Design the lifting pocket for a factory machine that is moved by fork truck. Each machine has two, and one machine is built a year, so two are needed.

- The forks are 150 mm wide and 50 mm thick, and may enter from the front or the rear.
- The machine weighs up to 2.2 tonnes, shared by two pockets.
- Each pocket hangs under three steel cross members, 76.2 mm wide. Measured from the middle of the front one, the others are centred at 1,020.6 and 2,023.1 mm.
- The undersides of these members are 181.9 mm above the floor, and the pocket must stay clear of the floor.
- It should reach the outer faces of the front and rear members.
- Drivers and fitters put their hands to the openings.

A closed tube guides the fork over the full depth and can't be missed from either end. I take S235 box tube, 203.2 x 76.2 mm with a 4.76 mm wall, and weld it under the three members.

The opening is 193.7 x 66.7 mm, which leaves about 44 mm beside a fork and 17 mm over its thickness. The underside stays 105.7 mm above the floor. The length is 2,023.1 + 76.2 = 2,099.3 mm, flush with the outer members.

Half the machine is 10.8 kN. If all of that bears midway between the first two members, the bending stress is about 40 MPa, which S235 carries easily.

The tube is sawn square. Both mouths then get a 0.5 mm chamfer, inside and out, because hands and forks meet those edges.

The model, in CadQuery:

```python
"""Fork tube, along Z from its front mouth, which is 38.1 mm ahead of the front member's middle.
STAND_Y and REAR_Y are the middles of the front and rear members, measured from the front of the machine's frame."""

import cadquery as cq

TUBE = 76.2
WALL = 4.76
HALF = TUBE / 2
EDGE_BREAK = 0.5  # on the cut edges that a hand meets
REAR_Y = 2150 + HALF
FORK_WIDTH = 203.2
STAND_Y = 165


def tube(length, size=TUBE, width=TUBE):
    """Box tube along Z."""
    bore = (
        cq.Workplane("XY")
        .rect(width - 2 * WALL, size - 2 * WALL)
        .extrude(length)
        .edges("|Z")
        .fillet(WALL)
    )
    return (
        cq.Workplane("XY")
        .rect(width, size)
        .extrude(length)
        .edges("|Z")
        .fillet(2 * WALL)
        .cut(bore)
    )


result = (
    tube(REAR_Y - STAND_Y + TUBE, width=FORK_WIDTH)
    .faces("|Z")
    .edges()
    .chamfer(EDGE_BREAK)
)
```
